We need a wheel rim for a 330 kg outdoor robot, the same one front and rear.

Datum: the hub's mounting face, outboard positive.
- Tyre: solid, 520 mm across, for a 13 inch rim. Seats of 330 mm diameter between flanges 86 apart, at -39 and +47; flanges 356 across.
- Hub: 145 mm across, with a centring spigot of 63.9 mm diameter, 6 high. Four M12 fasteners on a 120 mm circle, with 60 degree cone seats; the studs stand 25 out.
- A push-in cap with an O-ring closes the centre, in a 64 mm bore.
- Brake and steering parts stand inside the wheel, out to 141 mm radius. They reach +4 from 81 mm radius, and +11 beyond 100 mm radius.
- Load: 4200 N radially, 270 N m of torque.
- 400 a year.

At 400 a year a sand pattern pays and a die does not. A356 casts well and gains its strength from a T6 treatment. One core forms the inside, a second the whole channel between the flanges, seats and well alike.

The parts inside decide the shape. The barrel's bore narrows to 145 mm radius at its tightest, 4 mm clear of them. The spokes rise from the hub disc toward the outboard edge, so their undersides pass over the brake and steering. There are four, each 35 degrees wide before draft, with two slots through it. Sharp roots and corners would start cracks under load, and upright sides would tear the sand as the pattern leaves it. So the spokes' roots and the slots' corners have radii of 3 mm, and the sides 2 degrees of draft. The mould's outboard half forms the gaps and slots, which widen toward it.

The well lies 11 mm deeper than the seats, and the bore follows it, which keeps the barrel about 9 mm thick in both places. Even walls feed and cool evenly in sand. The hub disc is 15 mm thick, enough for the cone seats and short enough for the studs.

Sand casting can't hold the fits, so the mounting face is milled first. With the rim clamped on that face, tyre seats, bore and cone seats are milled in one set-up and run true together. Powder coat finishes it, with the mounting face, bore and cone seats masked. A coat 0.07 mm thick would take 0.14 mm from the bore, which has only 0.1 mm of play on the spigot, and under the wheel nuts it would creep and let them loosen.

The model, in build123d:

```python
"""Rim."""

import math
from functools import cache
from build123d import *

SIDES = (-1, 1)
TYRE_BACK = -46
TYRE_FACE = 54
RIM_LIP_R, RIM_MOUTH_R, RIM_RIB_R, RIM_FLANGE = 178, 156, 145, 7
RIM_SEAT_R, RIM_WELL_R = 165, 154  # 13 inch seat
RIM_DISC_R, RIM_DISC_T, RIM_BORE = 76, 15, 64
SPOKES, SPOKE_ANGLE, SLOT_ANGLE = 4, 35, 11.5
ROOT_R, DRAFT = 3, 2  # radii at the roots and corners of spokes and slots, and degrees on their sides
WHEEL_PCD = 120
WHEEL_HOLE = 13
CONE_D, CONE_ANGLE = 22, 60  # the seats of wheel nuts and bolts
CAP_LEAD = 1.5


def polar(r, angle):
    return r * math.cos(math.radians(angle)), r * math.sin(math.radians(angle))


def ring_of(diameter, start=45, count=4):
    return [polar(diameter / 2, start + k * 360 / count) for k in range(count)]


def outline(points, plane=Plane.XY):
    """A polygon; a third number rounds that corner."""
    with BuildSketch(plane) as sketch:
        Polygon(*[p[:2] for p in points], align=None)
        for u, v, *radius in points:
            if radius:
                fillet(sketch.vertices().sort_by_distance((u, v, 0))[0], radius[0])
    return sketch.sketch


def half_section(points):
    """The (r, z) outline of a round piece, ready to revolve about z."""
    return outline(points, Plane.XZ)


RIM_BACK, RIM_FACE = TYRE_BACK + RIM_FLANGE, TYRE_FACE - RIM_FLANGE
RIM_WELL = (-14, 15)  # between the tyre's two seats
RIM_OUTSIDE = [(RIM_LIP_R, TYRE_BACK), (RIM_LIP_R, RIM_BACK), (RIM_SEAT_R, RIM_BACK), (RIM_SEAT_R, RIM_WELL[0]), (RIM_WELL_R, -2, 8),
               (RIM_WELL_R, 10, 4), (RIM_SEAT_R, RIM_WELL[1]), (RIM_SEAT_R, RIM_FACE), (RIM_LIP_R, RIM_FACE), (RIM_LIP_R, TYRE_FACE)]
RIM_INSIDE = [(RIM_MOUTH_R, TYRE_FACE - 4), (RIM_MOUTH_R, 21, 3), (RIM_RIB_R, 18, 4), (RIM_RIB_R, -5, 8), (RIM_MOUTH_R, -17, 8), (RIM_MOUTH_R + 1, TYRE_BACK, 3)]
SPOKE_TOP = [(RIM_MOUTH_R, TYRE_FACE - 4), (116, 37), (RIM_DISC_R + 3, RIM_DISC_T + 6)]
SPOKE_UNDER = [(RIM_DISC_R + 2, 4.8), (116, 24), (RIM_MOUTH_R + 0.1, 36.4)]
SPOKE_ROOTS = [(RIM_DISC_R + 2.8, RIM_DISC_T), SPOKE_UNDER[0], SPOKE_UNDER[-1]]
# gaps between the spokes and slots through them: middle and half width in degrees, from r, to r, all at the mounting face
RIM_OPENINGS = [(k * 360 / SPOKES, 180 / SPOKES - SPOKE_ANGLE / 2, RIM_DISC_R, RIM_MOUTH_R - ROOT_R) for k in range(SPOKES)]
RIM_OPENINGS += [(45 + k * 360 / SPOKES + s * SLOT_ANGLE, 2, 93, 136) for k in range(SPOKES) for s in SIDES]


def rim_opening(z, middle, half, start, end):
    """A gap or slot at the height z; its draft widens it outboard, where the mould leaves it."""
    wider = z * math.tan(math.radians(DRAFT))
    (r, a), (q, b) = [(u, half + math.degrees(math.asin(wider / u))) for u in (start - wider, end + wider)]
    with BuildSketch(Plane.XY.offset(z)) as sketch:
        with BuildLine():
            ThreePointArc(*[polar(r, middle - k * a) for k in (-1, 0, 1)])
            Line(polar(r, middle - a), polar(q, middle - b))
            ThreePointArc(*[polar(q, middle + k * b) for k in (-1, 0, 1)])
            Line(polar(q, middle + b), polar(r, middle + a))
        make_face()
        fillet(sketch.vertices(), ROOT_R)
    return sketch.sketch


@cache
def rim_casting():
    """The hub disc and the spokes are cut from one dish; the barrel then goes round them."""
    with BuildPart() as rim:
        with BuildSketch(Plane.XZ) as section:
            with BuildLine():
                ThreePointArc(*SPOKE_TOP)
                Polyline(SPOKE_TOP[-1], SPOKE_ROOTS[0], (0, RIM_DISC_T), (0, 0), (RIM_DISC_R + 2, 0), SPOKE_UNDER[0])
                ThreePointArc(*SPOKE_UNDER)
                Polyline(SPOKE_UNDER[-1], (RIM_MOUTH_R + 0.1, 30), (RIM_MOUTH_R + 3, 30), SPOKE_TOP[0])
            make_face()
            for u, v in SPOKE_ROOTS:
                fillet(section.vertices().sort_by_distance((u, v, 0))[0], ROOT_R)
        revolve(axis=Axis.Z)
        for opening in RIM_OPENINGS:
            loft([rim_opening(z, *opening) for z in (-1, TYRE_FACE)], mode=Mode.SUBTRACT)
        revolve(half_section(RIM_OUTSIDE + RIM_INSIDE), Axis.Z)
    return rim.part


@cache
def make_rim():
    with BuildPart() as rim:
        add(rim_casting())
        with Locations((0, 0, RIM_DISC_T)):
            CounterSinkHole(RIM_BORE / 2, RIM_BORE / 2 + CAP_LEAD * math.tan(math.radians(CONE_ANGLE / 2)), counter_sink_angle=CONE_ANGLE)
            with Locations(ring_of(WHEEL_PCD, 0)):
                CounterSinkHole(WHEEL_HOLE / 2, CONE_D / 2, counter_sink_angle=CONE_ANGLE)
    return rim.part


result = make_rim()
```
